This is the upper half of a clamp that holds a level 16 mm landing-leg tube under a square beam; the tube's axis lies 16 mm below the beam's flat underside and runs along it. A 4.5 mm hole in the beam stands right over the axis, with room for a screw from above that reaches 6 mm below the beam, and the clamp's lower half has M3 clearance holes 11 mm to each side of the axis. Each helicopter has four, so 80 a year, and a one-sided landing can push the tube up into this part with 480 N or pull it down with 230 N.

Upward load goes straight from tube to beam, so a solid block with a half-round groove is enough. It is milled from 6061: 29 mm across the tube, 10 mm along it and 16 mm from axis to beam.

The screw from the beam enters an M4 thread above the groove. There are 8 mm of metal there, and the screw uses 6. It alone carries the 230 N pull, or 26 MPa on its 8.8 mm². The lower half is drawn up by two screws in M3 threads 7 mm deep, with 1.5 mm of metal left between thread and groove. The block stops 0.4 mm short of the axis, so the two halves grip the tube before they meet. One shape serves both sides, because it is symmetric.

CAD program (OpenSCAD, mm):

```openscad
// Leg saddle.

$fn = 96;

PITCH = 0.5;  // M3
SIDE_THREAD = 7;  // depth of the M3 threads that the clamp's lower half is screwed to
TUBE_D = 16;
SADDLE_H = 16;
CLAMP_W = 10;
CLAMP_HALF = 14.5;
CLAMP_SCREW = 11;
CLAMP_GAP = 0.4;
CORNER_R = 2;
SCREW_D = 4;
SIDES = [1, -1];
eps = 0.01;


// The saddle seen along the tube, in (y, z).
module profile() {
    difference() {
        hull() {
            translate([-CLAMP_HALF, CLAMP_GAP])
                square([2 * CLAMP_HALF, SADDLE_H - CORNER_R - CLAMP_GAP]);
            for (side = SIDES)
                translate([side * (CLAMP_HALF - CORNER_R), SADDLE_H - CORNER_R])
                    circle(r = CORNER_R);
        }
        circle(d = TUBE_D);
    }
}


// Blind threads, drilled three pitches deeper.
module tapped(m, depth) {
    translate([0, 0, -eps]) {
        cylinder(d = m, h = depth + eps);
        cylinder(d = m - PITCH, h = depth + 3 * PITCH + eps);
    }
}


difference() {
    rotate([90, 0, 90])
        linear_extrude(CLAMP_W, center = true)
            profile();
    cylinder(d = SCREW_D, h = SADDLE_H + eps);
    for (side = SIDES)
        translate([0, side * CLAMP_SCREW, CLAMP_GAP])
            tapped(3, SIDE_THREAD);
}
```
